- Sits at each end of a valve's compression spring, centres it, and passes its force on without tilting the parts beyond.
- Spring: 25 mm outside, 17.8 mm inside, ends ground flat; force 219 to 345 N.
- On the other side: a convex ball face of 8 mm radius, 12 mm in diameter, with a hole or rod in its middle.
- A 6 mm spindle runs through and must not rub.
- Distance from the spring's end face to the flat end of the ball face (6.6 mm across): 1.8 mm.
- One of the two moves inside a 26.5 mm cup.
- Wet steam at times, about 180 °C.
- 16,000 a year, two per valve.

To keep a slightly crooked spring from tilting its neighbours, the washer must be free to swivel. Its outer face has a 120° countersink, 11 mm across, which sits on the ball along a circle of 8 mm diameter. A cone is a plain drilling tool's shape and needs no matched radius.

With a 3 mm plate, the ball enters the washer by 1.2 mm, which gives the 1.8 mm asked for.

The plate is 25 mm in diameter, as wide as the spring, and clears the cup by 0.75 mm a side. A step of 17.5 mm diameter and 3 mm height centres the coil with 0.3 mm of play; its edge is chamfered so the spring slips on. The 6.6 mm bore leaves the spindle 0.3 mm a side.

I turn it from 303 stainless bar, which stands wet steam. The same washer serves both ends.

The model, in CadQuery:

```python
"""Spring washer."""

import cadquery as cq

WASHER_D, WASHER_T, STEP_D, STEP_H, WASHER_BORE = 25, 3, 17.5, 3, 6.6
SOCKET_D = 11
SOCKET_SLOPE = 30
WASHER = [(STEP_D / 2 - 0.5, STEP_H), (STEP_D / 2, STEP_H - 0.5), (STEP_D / 2, 0), (WASHER_D / 2, 0), (WASHER_D / 2, -WASHER_T)]

washer = (
    cq.Workplane("XZ")
    .polyline([(0, STEP_H), *WASHER, (0, -WASHER_T)])
    .close()
    .revolve(360, (0, 0, 0), (0, 1, 0))
    .faces("<Z")
    .workplane()
    .cskHole(WASHER_BORE, SOCKET_D, 180 - 2 * SOCKET_SLOPE)
)

result = washer
```
